Inside a robot's forearm joint, cables pass through a hollow reducer whose input spins at up to 3,125 rev/min. Something must keep them off it. It turns with the forearm, 200 degrees each way.

Measure from the outer face of the forearm's hub, into the joint:
- Hub: bore 27.04 mm through 14 mm of steel; three M3 threads on a 38 mm circle in its outer face.
- Round them, on a 57 mm circle, stand screw heads of 7 mm.
- Spinning parts: bore 29 mm, from 15 to 82.5 mm deep; on their last face six M3 screw heads spin too, to 85.5 mm deep, with 30 mm clear between them.
- Cable bundle: 14.5 mm, which must twist freely and not be cut at either end.
- No load but the cables' own rubbing; light grease.

We need 400 a year.

Between the bundle and a 29 mm spinning bore there is room for a thin tube only. It is 27 mm outside, which leaves 1 mm all round, and 23 mm inside, which leaves the 14.5 mm bundle free to twist. The wall is 2 mm.

It reaches 88 mm into the joint, 2.5 mm past the last spinning screw heads, so no lead can touch an edge that turns. Both ends of the bore are chamfered by 0.5 mm.

The hub's bore, 14 mm long, keeps the tube straight, with 0.04 mm of play. A flange, 45 mm across and 3 mm thick, takes three M3 screws and stays 2.5 mm inside the ring of screw heads.

With almost no load, steel would only add mass to the arm. I turn it from 6061-T6 bar in two chuckings and drill the flange.

The part in CadQuery (millimetres):

```python
"""J4 cable tube. Its flange lies on the hub's outer face at z = 0, and the joint is toward -z."""

import cadquery as cq

LEAD = 0.5  # lead-in chamfer of seats and spigots
CLEAR = {3: 3.4, 4: 4.5, 5: 5.5, 6: 6.6, 8: 9, 10: 11, 12: 14}

J4_TUBE_BOLTS = (38, 3, 3, 0)
pcd, count, m, start = J4_TUBE_BOLTS

tube_r, flange_r, bore_r = 27 / 2, 45 / 2, 23 / 2
bottom, top = -88, 3

# The (radius, z) corners, with a lead-in on each outer corner
outside = [
    (tube_r - LEAD, bottom),
    (tube_r, bottom + LEAD),
    (tube_r, 0),
    (flange_r - LEAD, 0),
    (flange_r, LEAD),
    (flange_r, top - LEAD),
    (flange_r - LEAD, top),
]
inside = [
    (bore_r + LEAD, bottom),
    (bore_r, bottom + LEAD),
    (bore_r, top - LEAD),
    (bore_r + LEAD, top),
]

result = (
    cq.Workplane("XZ")
    .polyline(outside + inside[::-1])
    .close()
    .revolve(360, (0, 0), (0, 1))
    .copyWorkplane(cq.Workplane("XY", origin=(0, 0, top)))
    .polarArray(pcd / 2, start, 360, count)
    .hole(CLEAR[m], top)
)
```
